Two small brackets on the back of a hand truck's toe plate carry the pins of a foot lever; 8,000 a year.

The bracket is welded to a vertical steel face, flat from 14.5 mm above the floor upward. The pin is 12 mm across, lies parallel to the face, 17.5 behind it, and is 20 above the floor. A stop is fixed to the same face from 39 up. Paint, 0.08 thick, goes on after welding, and the pin must still slide in.

When the user stands on the lever, it lifts the pin with 720 N. The lever is beside the bracket, 19 mm from its middle, and nothing supports the pin's other end, so the bracket is twisted as well as bent.

Twist governs. The 720 N act 19 mm to one side, which is 13.7 N m on a flat plate standing out from the face. The plate is 25 high, but only 18 of that is held at the face. At 18 high and 4 thick, the shear stress is 3.5 × 13,700 / (18 × 16) = 166 MPa, about four fifths of what S355 bears in shear; 3.5 is the factor for a section 4.5 times as high as thick. At 3 mm it would be about 280, well past the limit. Plain bending adds 58 MPa at the top and bottom edges. Even if both peaks fell on one spot, they would come to √(58² + 3 × 166²) = 293 MPa, still under the 355 at which the steel yields.

The shape is a half circle of radius 12.5 round the pin, with straight sides to the face. That leaves 6 mm of steel round the hole. Its top is 32.5 above the floor, clear of the stop, and 18 mm of its edge meets the flat part of the face for the weld.

The hole is 12.5, so 12.3 remains under the paint. One stroke of a die cuts hole and outline, which suits 8,000 a year.

The part in CadQuery (millimetres):

```python
"""Pivot lug. The pin's axis is z, 20 above the floor; y points up, and the toe plate's face is at x = -17.5."""

import cadquery as cq

POST_D = 30
TUBE_D = 19
PLATE_T = 5
HEEL_Y = POST_D / 2
BACK_Y = HEEL_Y + PLATE_T
STOP_T = 8
PIVOT_Y = BACK_Y + STOP_T + TUBE_D / 2
LUG_T, LUG_R, LUG_HOLE = 4, 12.5, 12.5

lug = (
    cq.Workplane("XY")
    .moveTo(0, -LUG_R)
    .threePointArc((LUG_R, 0), (0, LUG_R))
    .lineTo(BACK_Y - PIVOT_Y, LUG_R)
    .lineTo(BACK_Y - PIVOT_Y, -LUG_R)
    .close()
    .moveTo(0, 0)
    .circle(LUG_HOLE / 2)
    .extrude(LUG_T / 2, both=True)
)

result = lug
```
